Each main joint of a robot has a spur train in front of its reducer. This is the last gear, which turns the reducer's input.

Requirements:
- Mesh with an idler of 65 teeth, module 2, 20° pressure angle, 12 mm wide, at 159 mm between centres. The wheel must have 94 teeth.
- Bolt to the reducer's input face: 72 mm centring bore, 4 mm deep; four M6 threads on an 84 mm circle.
- Leave the centre open. In one joint a fixed 60 mm cable tube passes through.
- Run at up to 920 rpm in grease.
- Carry up to 70 N m when the joint hits its end buffers.
- Store little energy: the buffers must also stop everything that spins, and the motor and gears together may bring 160 J.
- 1,200 a year, three to a robot.

Energy decides the shape here, since the load is light: 70 N m at 94 mm radius is 745 N on a tooth. So the teeth are only as wide as the idler's 12 mm, and the body is dished.

Inside a 172 mm recess the web is 6 mm thick. The recess removes 0.94 kg and about 18 J at 920 rpm. The rim keeps 5.5 mm under the tooth roots. The recess also sinks the four M6 heads, which are 6 mm high, flush with the gear's face.

A 3 mm spigot, 0.03 mm under 72 mm, centres the wheel on the reducer, and the screws pass through 6.6 mm holes. The 64 mm bore clears the cable tube by 2 mm all round.

The material is 16MnCr5, turned, hobbed and case-hardened for wear, then ground where it fits. One wheel serves all three joints, so the batch is larger and the plant stocks one spare.

CAD program (build123d, mm):

```python
"""Main wheel."""

import math
from dataclasses import dataclass
from build123d import *

Z = Vector(0, 0, 1)
SEAL_LEAD = 20
SLIP = 0.03
FINE_PITCH = 1.5  # plugs, glands and sockets
PITCH = {3: 0.5, 4: 0.7, 5: 0.8, 6: 1, 8: 1.25, 10: 1.5, 12: 1.75, 16: 2}
CLEARANCE = {3: 3.4, 4: 4.5, 5: 5.5, 6: 6.6, 8: 9, 10: 11, 12: 13.5, 16: 18.5}
PRESSURE_ANGLE, BACKLASH = 20, 0.08


def polar(radius, degrees):
    return Vector(radius, 0).rotate(Axis.Z, degrees)


def on(plane, points):
    return [plane.from_local_coords(Vector(*p)) for p in points]


def bolt_circle(d, count, start=0):
    return [polar(d / 2, start + 360 * k / count) for k in range(count)]


def rod(plane, d, low, high):
    return Solid.make_cylinder(d / 2, high - low, plane.offset(low))


@dataclass
class Holes:
    """Holes that go into a face: drilled, reamed H7 or tapped. A blind thread is drilled three pitches deeper."""
    face: Plane
    at: list
    d: float
    depth: float
    kind: str = "drill"
    through: bool = False
    fine: bool = False
    pointed: bool = False  # ends in a twist drill's point

    @property
    def pitch(self):
        return FINE_PITCH if self.fine else PITCH[self.d]

    @property
    def tap_drill(self):
        return round(self.d - self.pitch + 0.01, 1)

    def solids(self):
        mouths = [self.face.shift_origin(p) for p in on(self.face, self.at)]
        holes = [rod(m, self.d, -self.depth, 0.5) for m in mouths]
        if self.kind == "tap" and not self.through:
            holes = [hole.fuse(rod(m, self.tap_drill, -self.depth - 3 * self.pitch, 0)) for hole, m in zip(holes, mouths)]
        if self.pointed:
            holes = [hole.fuse(Solid.make_cone(0, self.d / 2, 0.3 * self.d, m.offset(-self.depth - 0.3 * self.d))) for hole, m in zip(holes, mouths)]
        return holes

    def passing(self, thickness):
        """The clearance holes in a piece of that thickness which lies on the face."""
        return Holes(self.face.offset(thickness), self.at, CLEARANCE[self.d], thickness, through=True)


def machine(*features):
    """Cuts features from the part that is being built."""
    if features:
        add([solid for feature in features for solid in feature.solids()], mode=Mode.SUBTRACT)


def half_section(points):
    return Face(Wire.make_polygon([(r, 0, z) for r, z in points]))


@dataclass
class Turned:
    """A turned shape along z: outside and bore as runs of (diameter, up to z) from start. Outer corners are chamfered."""
    start: float
    outside: list
    bore: list = ()
    chamfer: float = 0.5
    cones: tuple = ()  # (diameter, z, height): outer corners that a seal's lip rides up

    def points(self):
        def run(steps):
            begins = [self.start] + [z for _, z in steps]
            return [p for (d, z), z0 in zip(steps, begins) for p in (Vector(d / 2, z0), Vector(d / 2, z))]

        sharp, points = run(self.outside) + run(self.bore or [(0, self.outside[-1][1])])[::-1], []
        for a, b, c in zip(sharp[-1:] + sharp, sharp, sharp[1:] + sharp[:1]):
            size = min(self.chamfer, 0.4 * (b - a).length, 0.4 * (c - b).length)
            convex = b.X > 0 and (b - a).cross(c - b).Z > 0 and size > 0.15
            if rise := next((height for d, z, height in self.cones if b == Vector(d / 2, z)), 0):
                points += [b + (p - b).normalized() * (rise if p.Y == b.Y else rise / math.tan(math.radians(SEAL_LEAD))) for p in (a, c)]
            else:
                points += [b + (p - b).normalized() * size for p in (a, c)] if convex else [b]
        return [(p.X, p.Y) for p in points]

    def section(self):
        return half_section(self.points())


def half_tooth(module, teeth, radius):
    """Half the angle of an involute tooth at a radius, in degrees."""
    pitch = module * teeth / 2
    rolls = [math.acos(min(1, pitch * math.cos(math.radians(PRESSURE_ANGLE)) / r)) for r in (pitch, radius)]
    at_pitch, here = [math.tan(a) - a for a in rolls]
    return math.degrees((math.pi * module / 2 - BACKLASH) / (2 * pitch) + at_pitch - here)


def tooth_gaps(module, teeth, z):
    """All that lies outside a spur gear's teeth, at height z. A tooth points along +X."""
    pitch, edges = module * teeth / 2, []
    root, tip = pitch - 1.25 * module, pitch + 1.05 * module
    foot = max(root, pitch * math.cos(math.radians(PRESSURE_ANGLE)))
    flank = (foot, (2 * foot + tip) / 3, tip)

    def point(k, side, r):
        return polar(r, 360 * k / teeth + side * half_tooth(module, teeth, r)) + Z * z

    for k in range(teeth):
        for side in (-1, 1):
            edges.append(Edge.make_three_point_arc(*[point(k, side, r) for r in flank]))
            if foot > root:
                edges.append(Edge.make_line(point(k, side, root), point(k, side, foot)))
        edges += [Edge.make_line(point(k, -1, tip), point(k, 1, tip)), Edge.make_line(point(k, 1, root), point(k + 1, -1, root))]
    return Face(Wire.make_circle(tip + module, Plane.XY.offset(z)), [Wire(edges)])


level = Plane.XY.offset


@dataclass(frozen=True)
class Reducer:
    """A reducer with its own output bearing. The output face lies on z = 0 and the input is on top."""
    body: float
    flange: float
    flange_z: tuple
    length: float
    hub: float
    pilot: float
    case_bolts: tuple  # thread, circle, count, first angle
    hub_bolts: tuple
    hub_pins: tuple  # diamond pin, its length, circle, angle
    bore: float = 0
    input_d: float = 11
    input_bolts: tuple = ()
    bolt_seat: float = 0
    shaft: tuple = ()  # shoulder and end of the input shaft

    @property
    def input_face(self):
        return self.length + 4


MAIN_REDUCER = Reducer(200, 250, (31, 54), 78, 150, 90, (10, 228, 12, 15), (12, 120, 12, 15), (10, 30, 130, 0), 64, 96, (6, 84, 4, 45), 62)
SPIGOT = 3  # length of pilots
MAIN_MODULE = 2
WHEEL_TEETH = 94
GEAR_WIDTH = 12
WHEEL_WEB = 6
GEAR_Z = MAIN_REDUCER.input_face
WHEEL_PILOT = 72
WHEEL = Turned(GEAR_Z - SPIGOT, [(WHEEL_PILOT - SLIP, GEAR_Z), (MAIN_MODULE * (WHEEL_TEETH + 2), GEAR_Z + GEAR_WIDTH)],
               [(MAIN_REDUCER.bore, GEAR_Z + WHEEL_WEB), (172, GEAR_Z + GEAR_WIDTH)])


def input_threads(unit):
    size, *circle = unit.input_bolts
    return Holes(level(unit.input_face), bolt_circle(*circle), size, 2.5 * size, "tap")


WHEEL_HOLES = input_threads(MAIN_REDUCER).passing(WHEEL_WEB)


def spur_gear(blank, module, teeth, *features, keyed_to=None):
    with BuildPart() as gear:
        revolve(blank.section(), Axis.Z)
        length = blank.outside[-1][1] - blank.start
        extrude(tooth_gaps(module, teeth, blank.start), length, dir=Z, mode=Mode.SUBTRACT)
        machine(*features)
        if keyed_to:
            with Locations((0, 0, blank.start)):
                Box(keyed_to.keyway_top, keyed_to.key, length, align=(Align.MIN, Align.CENTER, Align.MIN), mode=Mode.SUBTRACT)
    return gear.part


def mouths(frame, holes):
    return [frame * holes.face.location * Pos(*p) for p in holes.at]


result = spur_gear(WHEEL, MAIN_MODULE, WHEEL_TEETH, WHEEL_HOLES)
```
